The left side plate of a breaker's switching mechanism holds its pivots in line. Positions are (depth behind the case's front, height above its lower end), in mm.

- Inner face 18.1 mm from the mid-plane; the case wall is 19.7 mm away at the seat.
- Riveted 4 mm tails: handle pivot (29, 83), handle stop (20.4, 70.4), cradle (26, 100.5), buffer (16.5, 106).
- Latch pin, 5 mm: (21, 57).
- Trip bar, 7 mm, turning at (27, 44), enters from the front.
- Crossbar, 16 mm, turning at (58, 74), enters from the back.
- A pin with a 6 mm head passes through at (47.7, 93.4) during assembly.
- Seat at depth 65; M4 screws from behind, 13 mm from the mid-plane, heights 89 and 103.
- Up to 750 N on the cradle pivot and 600 N on the handle stop.
- 30,000 a year.

All the pivots must keep their spacing, so one plate carries them and their holes are punched at one station. S355 sheet, 1.5 mm thick, fits between the mechanism and the case wall. At the cradle pivot, 750 N on a 4 mm tail gives 125 MPa of bearing pressure (750 / (4 × 1.5)), well below yield.

Two open forks take the shafts. The 7.2 mm fork opens to the front and the 16.2 mm fork to the back, so each shaft enters sideways after the frames are joined. A 9 mm hole lets the headed pin through.

One bend, with a 1.5 mm inner radius, turns a foot inward onto the seat. The foot has two 4.5 mm holes and room for weld nuts, because the screws come from behind and nobody can hold a loose nut there. Zinc plating protects the steel.

The part in build123d (millimetres):

```python
"""Left frame. x is the depth and y the height; z runs from the inner face toward the mid-plane, 18.1 away."""

from build123d import *

def turn(point, angle):
    return Vector(point).rotate(Axis.Z, angle)


HEIGHT = 175
DEPTH = 82
JOURNAL_D = 16
PIVOT = Vector(29, 83)
CRADLE = Vector(26, 100.5)
STOP = Vector(16.5, 106)
BAR = Vector(58, 74)
CRANK = Vector(0, 22)
OPEN = 28
LATCH = Vector(21, 57)
TRIP = Vector(27, 44)
PIN_D = 5
TAIL_D = 4
STUD_D = 6
PLAY = 0.1
FRAME_T = 1.5
FRAME_X = 18.1
YOKE_HALF = 7.5
FOOT_X, FOOT_Y, FOOT_Z = 13, 65, (89, 103)
OFF = 10
RESET = 2
ARM = BAR + turn(CRANK, OPEN)
RESET_STUD = PIVOT + turn((-11, -YOKE_HALF - STUD_D / 2), OFF + RESET)


def outline(*corners, holes=()):
    """A plate's face from its corners (x, y, radius) and holes (x, y, diameter); a Vector may stand for x, y."""
    def point(item):
        return Vector(*item[:-1])
    with BuildSketch() as face:
        with BuildLine():
            FilletPolyline([point(c) for c in corners], radius=[c[-1] for c in corners], close=True)
        make_face()
        for hole in holes:
            with Locations(point(hole)):
                Circle(hole[-1] / 2, mode=Mode.SUBTRACT)
    return face.sketch


def strip(thickness, radius, *points):
    """The section of a bent strip, from its middle line and inner bend radius."""
    with BuildSketch() as face:
        with BuildLine():
            FilletPolyline(*points, radius=radius + thickness / 2)
        trace(line_width=thickness)
    return face.sketch


def drill_x(x, places, diameter, depth=20, mode=Mode.SUBTRACT):
    with Locations([(x, y, z) for y, z in places]):
        Cylinder(diameter / 2, depth, rotation=(0, 90, 0), mode=mode)


def make_right_frame():
    """Its two forks take the trip bar and the crossbar."""
    middle, r, t = FRAME_T / 2, JOURNAL_D / 2 + 0.1, 3.6
    holes = [*[(at, TAIL_D + 0.1) for at in (PIVOT, RESET_STUD, CRADLE, STOP)], (LATCH, PIN_D + PLAY), (ARM, 9)]
    with BuildPart() as frame:
        extrude(Plane.XZ * strip(FRAME_T, FRAME_T, (0, middle), (FOOT_Y - middle, middle), (FOOT_Y - middle, -9)), HEIGHT, both=True)
        side = outline((11.5, 52, 3), (21, TRIP.Y + t, 3), (TRIP.X + t, TRIP.Y + t, 3.5), (TRIP.X + t, TRIP.Y - t, 3.5), (22, TRIP.Y - t, 1),
                       (22, 36.5, 1), (35, 36.5, 4), (35, 48, 3), (47, 60, 3), (62, 60, 2), (62, BAR.Y - r, 1), (BAR.X - r, BAR.Y - r, 8),
                       (BAR.X - r, BAR.Y + r, 8), (DEPTH, BAR.Y + r, 0), (DEPTH, 108, 0), (30, 108, 3), (22, 111, 3), (11.5, 111, 3), holes=holes)
        extrude(side, 20, both=True, mode=Mode.INTERSECT)
        drill_x(FOOT_Y, [(z, FOOT_X - FRAME_X) for z in FOOT_Z], 4.5)
    return frame.part


result = mirror(make_right_frame(), Plane.XY)
```
